Two wheels carry a 1.75 kg self-balancing robot over paving, gravel and damp grass, and this is what touches the ground. Millimetres; z outward along the axle from the wheel's middle plane.
- Rim: seat of radius 27 at z 8.8, narrowing slightly inboard to radius 26.75 near z -11.
- Rim's flange: radius 29, from z 8.8 to 10, then sloping in to radius 24.5 at z 11.3. It should stay visible outside.
- Robot's thigh: passes at z -14.5.
- The wheel turns at 2,200 rpm when the robot does 8 m/s.
- Load: 8.6 N standing, much more on landing from a hop; 10 N of drive or braking.
- It must not creep on the rim.
- 60,000 a year.

Speed sets the size: 8 m/s at 2,200 rpm needs a radius of 8 / 230 = 0.035 m. That leaves 8 mm of rubber over the seat to soften landings. Natural rubber grips, springs back and wears well, and it is compression moulded.

The bore follows the rim's taper, so the tyre slides on from inboard and stops against the flange, and is glued. A step over the flange keeps up to 4.7 mm of rubber there. The tyre is 21 mm wide, from z -11 to 10, so it clears the thigh by 3.5 mm and leaves the flange's sloping face showing.

The tread has a flat 3.4 mm band in the middle and falls away by 0.15 mm per mm, with rounded shoulders. Five rows of 48 dimples, 0.55 mm deep, give edges for damp grass; alternate rows are shifted by half a pitch. The dimples' flanks lean 42 degrees, so four mould segments can draw outward: at a segment's ends, 45 degrees off its draw, the dimples catch by less than 0.1 mm, and the rubber gives that much.

The model, in CadQuery:

```python
"""Tyre. Here z runs outward from the robot's middle plane, and the wheel's middle plane lies at z 91 (WHEEL_X)."""

import math
import cadquery as cq

TYRE_R, TYRE_W = 35, 22
WHEEL_X = 91
RIM_R = 29
RIM_SEAT = 27
TREAD_ROWS, TREAD_COUNT = (-6.8, -3.4, 0, 3.4, 6.8), 48

WHEEL_FACES = (WHEEL_X - TYRE_W / 2, WHEEL_X + TYRE_W / 2)
RIM_FLANGE = WHEEL_FACES[1] - 2.2
TREAD = (1.6, 1.7, 0.55, 42)  # a dimple: its floor across and along the tread, its depth and its flanks


def tread_radius(z):
    return TYRE_R - max(0, abs(z) - 1.7) * 0.15


def make_dimple():
    """The dimple's cutter, its floor at -depth and its wide mouth 0.3 above the tread."""
    length, width, depth, flank = TREAD
    height = depth + 0.3
    spread = 2 * height * math.tan(math.radians(flank))
    return (
        cq.Workplane("XY")
        .rect(length + spread, width + spread)
        .extrude(height, taper=flank)
        .rotate((0, 0, 0), (1, 0, 0), 180)
        .translate((0, 0, 0.3))
        .val()
    )


def make_tyre():
    back, face = WHEEL_FACES[0], WHEEL_FACES[1] - 0.6
    crown = [(tread_radius(z), WHEEL_X + z) for z in (-1.7, 1.7)]
    back_shoulder = (tread_radius(11), back + 0.3)
    face_shoulder = (tread_radius(10.4), face - 0.4)
    points = [
        (RIM_SEAT - 0.22, back + 0.8),
        (RIM_R + 1, back),
        back_shoulder,
        *crown,
        face_shoulder,
        (RIM_R + 0.03, face - 0.4),
        (RIM_R + 0.03, RIM_FLANGE),
        (RIM_SEAT + 0.03, RIM_FLANGE),
    ]
    section = (
        cq.Sketch()
        .polygon(points + points[:1])
        .reset()
        .vertices(cq.selectors.NearestToPointSelector((*back_shoulder, 0)))
        .fillet(2.6)
        .reset()
        .vertices(cq.selectors.NearestToPointSelector((*face_shoulder, 0)))
        .fillet(2.2)
        .reset()
    )
    tyre = cq.Workplane("XZ").placeSketch(section).revolve(360, (0, 0, 0), (0, 1, 0))

    dimple = make_dimple()
    places = [
        cq.Location((0, 0, 0), (0, 0, 1), 360 * (k + row % 2 / 2) / TREAD_COUNT)
        * cq.Location((tread_radius(z), 0, WHEEL_X + z), (0, 1, 0), 90 - math.copysign(8.5, z) * bool(z))
        for row, z in enumerate(TREAD_ROWS)
        for k in range(TREAD_COUNT)
    ]
    dimples = cq.Compound.makeCompound([dimple.moved(place) for place in places])
    return tyre.cut(cq.Workplane(obj=dimples))


result = make_tyre()
```
